Close the bay of a control servo in the underside of a drone's wing or tail, flush with the skin. The opening is 61 x 65 mm with 4.5 mm corners, and a seat lies 1 mm inside the outer surface. From the opening's middle, the seat has pilot holes for 2.2 mm screws at x = ±26.5, y = ±28. The servo's arm, 2.5 mm thick, comes out at x = -19. It pivots at y = 9, 9.5 mm inside the surface, swings 25 degrees each way from square to the cover in the tail, and from 28 degrees toward -y to 12 toward +y in the wing, and is about 7 mm wide where it passes the cover. Two of an aircraft's four bays are mirror images of the others. Air load is about 2 N, and the need is 800 a year.

A flat plate does the job, and the 1 mm step sets its thickness. I laser-cut it from 5052-H32, tumble off the burrs and paint it to match the skin.

At 60 x 64 mm it leaves 0.5 mm all round in the opening. Its 4 mm corners follow the opening's.

At 28 degrees the arm's middle has moved 9.5 x tan 28 = 5.1 mm where it crosses the cover, and its edge is about 8.6 mm from the pivot's line. The slot is 26 mm long, centred at y = 9, so about 4 mm is left at the -y end, and about 5 mm at the other, where the arm reaches 25 degrees at most. It is 4.5 mm wide, 1 mm more than the arm on each side.

The four screw holes are plain, 2.5 mm across and symmetrical. With no countersinks or bends, the same plate turned over fits the mirrored bays, so one part serves all four.

The model, in CadQuery:

```python
"""Servo cover."""

import cadquery as cq

HANDS = (1, -1)  # the two signs of a symmetrical pattern
SERVO_AXIS = (9, 9.5)
ARM_OUT = 19
SERVO_COVER = (60, 64, 1)
SERVO_SCREWS = (26.5, 28)


def quad(x, y):
    """The four corners of a hole pattern."""
    return [(h * x, v * y) for v in HANDS for h in HANDS]


cover = (
    cq.Workplane("XY")
    .box(*SERVO_COVER, centered=(True, True, False))
    .edges("|Z")
    .fillet(4)
    .pushPoints(quad(*SERVO_SCREWS))
    .circle(1.25)
    .cutBlind(SERVO_COVER[2])
    .pushPoints([(-ARM_OUT, SERVO_AXIS[0])])
    .slot2D(26, 4.5, 90)
    .cutBlind(SERVO_COVER[2])
)

result = cover
```
